When a program fails, a robot's turning shoulder must be caught before its wiring is torn. A pin under the shoulder runs on radius 88 mm and meets this part, which stands in the base.

- Seat: a Ø14 hole, 22 mm deep. Heights below are from its mouth
- Above the mouth is a pocket 13 mm deep, with about 8 mm of room on each side along the pin's path
- The pin's Ø16 rubber sleeve passes at heights 15 to 23 mm; the shoulder's underside is at 24 mm
- The two must not touch within ±170.5° of the opposite side
- Must hold the drive's peak of 216 N m without lasting bend
- A runaway brings 50 J. The castings and gears must survive it; this part need not, but must be renewable
- 800 a year, plus spares

This bar is meant to be the weakest thing in the path, so it is turned from mild steel and left soft. A hardened one would pass the blow on, or snap.

At peak torque the pin pushes with 216 / 0.088 = 2.45 kN, about 18.5 mm above the hole's mouth. On the Ø14 root that gives 45 N m / 268 mm³ = 169 MPa, below the steel's 235. To take 50 J, the bar has to yield by about 7 mm at some 7 kN; the pocket gives it room. That bend is an estimate, to be tested.

Where the sleeve touches, the bar steps down to Ø12. Contact then comes at 170.9°; at the full Ø14 it would come at 170.2°, too early.

It is 44 mm long, 22 of them in the hole, and ends 2 mm under the shoulder. The shank is 0.03 mm smaller than the hole, for glue. Zinc keeps off rust.

The part in build123d (millimetres):

```python
"""J1 stop bar."""

import math
from collections import namedtuple
from build123d import *

def polar(r, angle, at=(0, 0)):
    return at[0] + r * math.cos(math.radians(angle)), at[1] + r * math.sin(math.radians(angle))


WRIST = 85
PILOT_PLAY = 0.04
BEARING_GRIP = 0.01
Reducer = namedtuple("Reducer", "size ratio od ring length outer_pcd spline_d inner_pcd count inner_count screw shaft bore shaft_end grams")
REDUCERS = {
    "J1": Reducer(32, 50, 142, 25, 42, 132, 110, 100, 12, 16, 5, 45, 36, 84, 3900),
    "J2": Reducer(25, 160, 110, 22, 34, 102, 85, 77, 12, 16, 4, 0, 14, 0, 1310),
    "J3": Reducer(20, 100, 90, 19, 29, 84, 70, 62, 12, 16, 3, 0, 14, 0, 810),
    "J4": Reducer(17, 50, 80, 19, 26.5, 74, 60, 54, 12, 16, 3, 25, 19, 59, 820),
    "J5": Reducer(14, 80, 70, 18, 23.5, 64, 50, 44, 8, 8, 3, 0, 6, 17, 390),
    "J6": Reducer(14, 50, 70, 18, 23.5, 64, 50, 44, 8, 8, 3, 0, 8, 0, 390),
}
R1, R2, R3, R4, R5, R6 = REDUCERS.values()
Key = namedtuple("Key", "width length shaft_depth hub_depth edge")
KEY_5, KEY_2 = Key(5, 12, 3, 2.3, 0.3), Key(2, 8, 1.2, 1, 0.2)
Belt = namedtuple("Belt", "pitch width teeth pulleys land depth back key set_screw set_screw_l")
BELTS = {"J1": Belt(5, 15, 61, (44, 22), 0.57, 2, 1.1, KEY_5, 5, 6), "J4": Belt(3, 9, 65, (40, 25), 0.38, 1.1, 0.8, KEY_2, 3, 4), "J5": Belt(3, 6, 100, (20, 20), 0.38, 1.1, 0.8, KEY_2, 3, 4)}
PULLEY_RIM = 1.5
J1_SLEEVE, J4_SLEEVE = (49, 30), (28, 15)
RIM_TOP = 238
STOP_FLOOR = 229
BAR_D = 14
BAR_TIP = 12
BAR_ROOT = 216
BAR_SUNK = 22
FOREARM_Y = 46
FORK_Y = 38.5
J5_SEAT, J5_BELT_Y, J5_SEAL = -30, -65, (70, 76, 4)
CARRIER_D = 91
CARRIER_HUB = -48.5
CARRIER_FACE = -57
CARRIER_NOSE = -60
JOURNAL_PILOT = 40
JOURNAL_FACE = 49
JOURNAL_BORE = 30
JOURNAL_MOUTH = 35
JOURNAL_FLOAT = 0.2  # the journal centres itself on its bearing before its screws are tightened
SUPPORT_BEARING, INPUT_BEARING, TIP_BEARING = (35, 47, 7), (6, 15, 5), (4, 13, 5)  # 6807, 696 and 624
INPUT_LIP, TIP_FLOOR = -58.5, -26  # the J5 input shaft has a bearing on each side of its wave generator
BEARING_SLIDE = 0.01  # g6: the journal and the shaft's tip float along their bearings
INPUT_SEAT_D = INPUT_BEARING[0] + 0.004  # k5
INPUT_END = BELTS["J5"].width / 2 + PULLEY_RIM - J5_BELT_Y
WRIST_Y = 37
WRIST_FRONT = 52
FLANGE_T, NOSE_D, NOSE_END, NOSE_SEAL = 12, 74, 78, (50, 58, 4)
NOSE_CHAMFER = 6  # it clears the fork's web while a J5 buffer gives
J6_SEAT = WRIST - FLANGE_T - R6.length
TOOL_RECESS = 20
TOOL_SPIGOT = 40
ADAPTER_FACE = WRIST + 9


def point(axis, level, at=(0, 0)):
    place = list(at)
    place.insert("XYZ".index(axis[-1]), level)
    return Vector(*place)


def way(side):
    return point(side, -1 if side[0] == "-" else 1)


def seat(side, level, at=(0, 0), turn=0):
    """A place whose z looks toward that side and whose x is turned from u toward v."""
    return Plane(point(side, level, at), point(side, 0, polar(1, turn)), way(side)).location


def revolved(profile):
    with BuildPart(mode=Mode.PRIVATE) as tool:
        with BuildSketch(Plane.XZ) as section:
            with BuildLine():
                Polyline(*[p[:2] for p in profile], close=True)
            make_face()
            for r, level, radius in (p for p in profile if len(p) == 3):
                fillet(section.vertices().sort_by_distance((r, level, 0))[0], radius)
        revolve(axis=Axis.Z)
    return tool.part


def turned(axis, profile, at=(0, 0), mode=Mode.ADD):
    """A revolved profile of points (radius, level) or (radius, level, fillet)."""
    add(seat("+" + axis, 0, at, 97) * revolved(profile), mode=mode)


Steps = namedtuple("Steps", "start outside bore")
PRESS, SLIP, EDGE = 0.08, 0.03, 0.3
TURNED = {
    "j1 sleeve": Steps(-10, [(J1_SLEEVE[0] + PRESS, 0), (R1.bore - 2, R1.shaft_end + 3)], [(J1_SLEEVE[1], R1.shaft_end + 3)]),
    "j4 sleeve": Steps(-8, [(J4_SLEEVE[0] + PRESS, 0), (R4.bore - 1, R4.shaft_end + 3)], [(J4_SLEEVE[1], R4.shaft_end + 3)]),
    "j1 stop bar": Steps(-BAR_SUNK, [(BAR_D - SLIP, STOP_FLOOR - BAR_ROOT), (BAR_TIP, RIM_TOP - BAR_ROOT)], []),
    "j5 carrier": Steps(FOREARM_Y - 3, [(J5_SEAL[1] - SLIP, FOREARM_Y), (CARRIER_D, -CARRIER_FACE), (20, -CARRIER_NOSE)], [(R5.od + 2, -CARRIER_HUB), (12, -CARRIER_NOSE)]),
    "j5 input shaft": Steps(-TIP_FLOOR, [(TIP_BEARING[0] - BEARING_SLIDE, 33), (INPUT_BEARING[0] + BEARING_GRIP, R5.shaft_end - J5_SEAT), (8, -INPUT_LIP - INPUT_BEARING[2]), (INPUT_SEAT_D, INPUT_END)], []),
    "j5 journal": Steps(WRIST_Y - SUPPORT_BEARING[2], [(SUPPORT_BEARING[0] - BEARING_SLIDE, FORK_Y), (JOURNAL_PILOT - JOURNAL_FLOAT, FOREARM_Y), (56, JOURNAL_FACE)], [(JOURNAL_BORE, FORK_Y + 3), (JOURNAL_MOUTH, JOURNAL_FACE)]),
    "wrist nose": Steps(WRIST_FRONT + 0.3, [(NOSE_D, NOSE_END, NOSE_CHAMFER)], [(R6.od + PILOT_PLAY, J6_SEAT + R6.ring), (NOSE_SEAL[1], J6_SEAT + R6.ring + NOSE_SEAL[2]), (55, NOSE_END)]),
    "tool flange": Steps(WRIST - FLANGE_T - 1.2, [(54, WRIST - 6), (TOOL_SPIGOT, WRIST)], []),
    "gripper adapter": Steps(WRIST - 4, [(TOOL_RECESS - SLIP, WRIST), (48, ADAPTER_FACE)], []),
}


def contour(start, steps, sign):
    """Points (radius, level) along an outside (sign 1) or a bore (-1), with a chamfer on each edge that stands out."""
    points = []
    for k, (d, end, *large) in enumerate(steps):
        bevel = max([EDGE, *large])
        free = [not 0 <= n < len(steps) or sign * (d - steps[n][0]) > 0 for n in (k - 1, k + 1)]
        points += [(d / 2 - sign * EDGE, start), (d / 2, start + EDGE)] if free[0] else [(d / 2, start)]
        points += [(d / 2, end - bevel), (d / 2 - sign * bevel, end)] if free[1] else [(d / 2, end)]
        start = end
    return points


def lathe_blank(name):
    start, outside, bore = TURNED[name]
    turned("Z", contour(start, outside, 1) + (contour(start, bore, -1) or [(0, start), (0, outside[-1][1])])[::-1])


with BuildPart() as bar:
    lathe_blank("j1 stop bar")

result = bar.part
```
